A gripper's user sets the jaw opening with this screw. It turns in place and drives a stop block up or down. Heights are from the downward-facing seat in the bridge that carries it.

- Bridge: 5 mm thick above the seat, with a 6.5 mm hole. Below the seat is a recess 9.4 mm wide and 3 mm deep.
- Lock nut on top: 1/4-28 UNF, 3.97 mm thick. It must clamp the screw against the bridge.
- Nothing above height 14.7, the closed jaw tips.
- Block: M5 thread, 4.7 mm thick. Its underside must run from -8.0 down to -24.5.
- A rod with a 6 mm hole rises round the lower end; at full opening the hole's floor is at -25.5.
- Load: 514 N upward from the block.
- Set with a hex key from above. 300 a year.

Nothing may rise into the gripping space, so the screw keeps its height and only the block travels. A collar 9 mm wide and 1.5 mm thick bears up against the bridge and carries the stop load. The nut pulls it tight to lock the setting.

Above the collar is the 6.35 mm end for the nut, 12.9 mm long, with its top 1.8 mm below the jaw tips. The part inside the bridge is left plain for its first 3.5 mm. A hexagon socket of 3.18 mm is broached into the top, with a pilot hole beneath for the chips.

Below the collar hangs an M5 spindle 23 mm long, ending at -24.5. That keeps the block on the thread at its lowest setting and stays 1 mm clear of the rod's hole. The load puts 514 / 14.2 = 36 MPa in it.

I turn it from pre-hardened 42CrMo4. The slender spindle is supported on a 60 degree lathe centre, whose small hole remains in its end: a 60 degree cone 1.6 mm wide, with a 0.8 mm pilot hole 1 mm deep beneath it. A plain cone 0.8 mm deep would make 90 degrees, and the centre would touch it only with its point. Here the centre bears on the cone's flank. Its point reaches 1.4 mm in and stays clear, as the pilot goes 1.7 mm deep.

The model, in build123d:

```python
"""Stop screw."""

import math
from build123d import *

EDGE, FINE_EDGE = 0.3, 0.15  # broken edges and hole mouths
DRILL_POINT = 118
BODY_H = 82.4
RECESS_DEPTH = 2.5
BRIDGE_Z = BODY_H - RECESS_DEPTH
STOP_D, STOP_KEY, STOP_TOP = 6.35, 3.18, 95.8  # 1/4-28 UNF
SOCKET_DEPTH, SOCKET_PILOT_D, SOCKET_PILOT_DEPTH = 3.5, 3.25, 4.5
COLLAR_D = 9
COLLAR_T = 1.5
COLLAR_SEAT_DEPTH = 3
SPINDLE, SPINDLE_L = 5, 23  # M5 under the collar: runs the block to any opening from 0 to 90 degrees
COLLAR_Z = BRIDGE_Z + COLLAR_SEAT_DEPTH
STOP_L, THREAD_LEAD = STOP_TOP - COLLAR_Z, 0.6
CENTRE_ANGLE, CENTRE_D, CENTRE_PILOT_D, CENTRE_PILOT_DEPTH = 60, 1.6, 0.8, 1.7  # the spindle is turned on a centre
UPRIGHT = (Align.CENTER, Align.CENTER, Align.MIN)


def tan(degrees):
    return math.tan(math.radians(degrees))


def hole(*steps, mouth=EDGE, point=False):
    """What a hole takes away, down from z = 0: steps (diameter, depth), a chamfered mouth, and the drill's point."""
    profile, top = [(0, 0), (steps[0][0] / 2 + mouth, 0)], mouth
    for d, depth in steps:
        profile += [(d / 2, -top), (d / 2, -depth)]
        top = depth
    profile.append((0, -top - point * steps[-1][0] / 2 / tan(DRILL_POINT / 2)))
    with BuildPart(mode=Mode.PRIVATE) as tool:
        with BuildSketch(Plane.XZ) as section:
            Polygon(*dict.fromkeys(profile), align=None)
        revolve(section.sketch, Axis.Z)
    return tool.part


def socket(key, depth):
    """What a hexagon socket takes away, down from z = 0."""
    with BuildPart(mode=Mode.PRIVATE) as tool:
        with BuildSketch() as hexagon:
            RegularPolygon(key / 2, 6, major_radius=False)
        extrude(hexagon.sketch, amount=-depth)
    return tool.part


def rims(part, radius):
    """The circular edges of that radius."""
    return part.edges().filter_by(GeomType.CIRCLE).filter_by(lambda edge: abs(edge.radius - radius) < 1e-4)


with BuildPart() as screw:
    with Locations((0, 0, -COLLAR_T)):
        Cylinder(COLLAR_D / 2, COLLAR_T, align=UPRIGHT)
        Cylinder(SPINDLE / 2, SPINDLE_L, align=(Align.CENTER, Align.CENTER, Align.MAX))
    Cylinder(STOP_D / 2, STOP_L, align=UPRIGHT)
    chamfer(rims(screw, COLLAR_D / 2), FINE_EDGE)
    ends = screw.edges().group_by(Axis.Z)
    chamfer(ends[0] + ends[-1], THREAD_LEAD)
    # Centre hole, with a pilot that keeps the centre's point clear
    with Locations(Location((0, 0, -COLLAR_T - SPINDLE_L), (180, 0, 0))):
        Cone(0, CENTRE_D / 2, CENTRE_D / 2 / tan(CENTRE_ANGLE / 2), align=(Align.CENTER, Align.CENTER, Align.MAX), mode=Mode.SUBTRACT)
        add(hole((CENTRE_PILOT_D, CENTRE_PILOT_DEPTH), mouth=0, point=True), mode=Mode.SUBTRACT)
    # Broached socket, with room for the chips under it
    with Locations((0, 0, STOP_L)):
        add(hole((SOCKET_PILOT_D, SOCKET_PILOT_DEPTH), point=True), mode=Mode.SUBTRACT)
        add(socket(STOP_KEY, SOCKET_DEPTH), mode=Mode.SUBTRACT)

result = screw.part
```
